A liquid tank with a base 260 mm square and 8 mm rounded lower edges has to stand clear of a shallow polypropylene spill tray in a robot. Two supports carry it, one on each side of a sump that hangs 22 mm below the tank's floor and is 44 mm wide; they run square to the line between them. Measured from the tray's inner floor, the tray is at least 255 mm long inside and its rim is 15 mm high. Full, with its fittings, the tank weighs 24 kg, and its hold-down rods add 400 N. Van knocks of 2 g also push it lengthwise along the supports, 235 N on each. Dilute disinfectant wets everything. 300 supports are wanted a year.

The support must join a polypropylene tray without screws through its floor, so it is polypropylene too, and is welded in. A flat profile routed from 20 mm plate gives the whole shape in one cut.

The seat is 38 mm up, which leaves 16 mm under the sump for spilled liquid to pass. The foot is 250 mm long and fits inside the tray. Above the rim the sides widen to 282 mm, to carry a horn at each end.

The horns stand 20 mm above the seat, 262 mm apart, so the tank drops in with 1 mm at each end. The inner corners have a 5 mm radius, smaller than the tank's 8 mm edge, so the tank sits on the seat and not on the corners.

In a knock, 235 N meet a horn about 14 mm up. On its 10 × 20 mm root that is about 10 MPa, a third of what the plastic yields at.

The part in OpenSCAD (millimetres):

```openscad
// Tank cradle. Two are welded into the spill tray, and lift the tank's floor above its sump.
//
// Drawn lying on its side: y is up, and y = 0 is the tray's inner floor.

$fn = 96;

SPILL_TRAY = [272, 272, 18, 36];
TANK = [260, 260, 372];
CRADLE_T = 20;
CRADLE_H = 38;
CRADLE_HORN = [10, 20];
FILLET_R = 5;

function arc(x, y, from, to, steps = $fn / 4) = [
    for (i = [0 : steps])
        let (a = from + (to - from) * i / steps)
            [x + FILLET_R * cos(a), y + FILLET_R * sin(a)]
];

module cradle_outline() {
    inner = TANK[1] / 2 + 1;
    horn = CRADLE_HORN[0];
    high = CRADLE_HORN[1];

    // the flank's angle, and how far its fillets reach along the edges
    slope = atan2(CRADLE_H - 8 - SPILL_TRAY[2], horn + 6);
    reach = FILLET_R * tan((90 - slope) / 2);

    half = concat(
        [[inner - 6, 0]],
        arc(inner - 6 + FILLET_R, SPILL_TRAY[2] - reach, 180, 90 + slope),
        arc(inner + horn - FILLET_R, CRADLE_H - 8 + reach, slope - 90, 0),
        [[inner + horn, CRADLE_H + high], [inner, CRADLE_H + high]],
        arc(inner - FILLET_R, CRADLE_H + FILLET_R, 0, -90)
    );

    polygon(concat(half, [for (i = [len(half) - 1 : -1 : 0]) [-half[i][0], half[i][1]]]));
}

linear_extrude(height = CRADLE_T)
    cradle_outline();
```
